On each side of a robot's upper arm, a plate carries the outer cover and the cable clips, and closes off the elbow's slot. One piece should fit both sides. Measured from the shoulder axis, z up the arm and x to its front, it rests on three M4 bosses at (±38, 230) and (0, 268). The cover leaves an outline that tapers from 68.6 mm radius at the shoulder to 58.6 mm at the elbow, z = 350, and starts at z = 149. Its M3 screws are at (±57, 162) and (±22, 400.5), and those of the clips at (53, 185) and (22, 272). A 60 mm square motor with 17 mm corner chamfers passes through at z = 185 and slides a little along the arm. Its four M5 screws, with 10 mm washers, are at (±42, 165) and (±42, 205). A 90 mm bearing sits at the elbow, and a 4 mm gauge pin enters at (0, 298.5). Loads are light. Plan for 1,000 a year.

Everything this piece does lies in one plane, so it is laser-cut from 3 mm 5052 sheet, tapped in a jig and painted. Three millimetres give an M3 screw six turns of thread. The outline stays about 0.3 mm inside the cover.

The motor's window is 64 mm wide with 18 mm chamfered corners and ends at z = 218. That leaves 2 mm beside the case and 3 mm above it, so the motor can slide, but no gap for a finger. The window is open at the bottom, where the plate ends at z = 151. Holes of 12 mm clear the washers.

At the elbow, a 98 mm window leaves 4 mm round the bearing. The gauge pin's hole would fall on that window's edge, so it becomes a 6 mm slot that runs into it.

With the two clip threads in every plate, the same piece serves left and right.

CAD program (OpenSCAD, mm):

```openscad
// Arm side plate, drawn flat from the shoulder axis: x is the arm's x, y is the arm's z, and the thickness runs along z.

$fn = 180;

UPPER_ARM = 350;
COVER_WALL = 2.5;
MOTOR_PLATE_BOLT = [42, 20];
SIDE_PLATE = 3;
PLATE_WINDOW = 98;
ARM_R = 72;
ARM_TOP_R = 62;
COVER_START = 148;
ELBOW_CENTRES = 165;
ELBOW_MOTOR = UPPER_ARM - ELBOW_CENTRES;
MOTOR_WINDOW = 64;
CAP_WINDOW = ELBOW_MOTOR + 33;  // the side plates just pass the motor's case as it slides in its slots, and leave no gap for a finger
CAP_CORNER = 18;
CAP_ROUND = 5;
ARM_PLATE_SCREWS = [[-38, 230], [38, 230], [0, 268]];
ARM_COVER_SCREWS = [[-57, 162], [57, 162], [-22, 400.5], [22, 400.5]];
ZERO_PIN = 4;
ELBOW_ZERO = [0, -51.5];
CLIP_BORE = 8;
WASHER = 10;  // M5, ISO 7089
CLEAR = 4.5;  // M4
TAPPED = 3;  // M3

// From a clip's screw to the middle of its bundle, sideways.
clip_reach = CLIP_BORE / 2 + 6;
ARM_CLIPS = [[43, ELBOW_MOTOR], [12, 272]];

inset = COVER_WALL + 1.2;

function corners(a, b, centre = [0, 0]) =
    [for (s = [[1, 1], [-1, 1], [-1, -1], [1, -1]]) centre + [s[0] * a, s[1] * b]];

function arc(r, z, start, end, steps = $fn / 2) =
    [for (i = [0 : steps])
        let (t = start + (end - start) * i / steps)
        [r * cos(t), z + r * sin(t)]];

module drill(d, spots) {
    for (p = spots) translate(p) circle(d = d);
}

module slot(wide, travel, centre) {
    translate(centre) hull()
        for (k = [-1, 1]) translate([0, k * travel / 2]) circle(d = wide);
}

// Two rounds and their tangents.
module link_outline(r0, r1, z0, z1) {
    lean = asin((r0 - r1) / (z1 - z0));
    polygon(concat(
        arc(r1, z1, lean, 180 - lean),
        arc(r0, z0, 180 - lean, 360 + lean)
    ));
}

module motor() {
    half = MOTOR_WINDOW / 2;
    low = COVER_START - CAP_ROUND;
    offset(r = CAP_ROUND) offset(delta = -CAP_ROUND)
        polygon([
            [half, low],
            [half, CAP_WINDOW - CAP_CORNER],
            [half - CAP_CORNER, CAP_WINDOW],
            [CAP_CORNER - half, CAP_WINDOW],
            [-half, CAP_WINDOW - CAP_CORNER],
            [-half, low]
        ]);
}

module windows() {
    translate([0, UPPER_ARM]) circle(d = PLATE_WINDOW);
    slot(ZERO_PIN + 2, 8, [0, UPPER_ARM + ELBOW_ZERO[1] + 4]);
    motor();
    square([200, 2 * (COVER_START + 3)], center = true);
}

module arm_plate_holes() {
    drill(CLEAR, ARM_PLATE_SCREWS);
    drill(WASHER + 2, corners(MOTOR_PLATE_BOLT[0], MOTOR_PLATE_BOLT[1], [0, ELBOW_MOTOR]));
    drill(TAPPED, ARM_COVER_SCREWS);
    drill(TAPPED, [for (p = ARM_CLIPS) p + [clip_reach, 0]]);
}

linear_extrude(SIDE_PLATE)
    difference() {
        link_outline(ARM_R - inset, ARM_TOP_R - inset, 0, UPPER_ARM);
        windows();
        arm_plate_holes();
    }
```
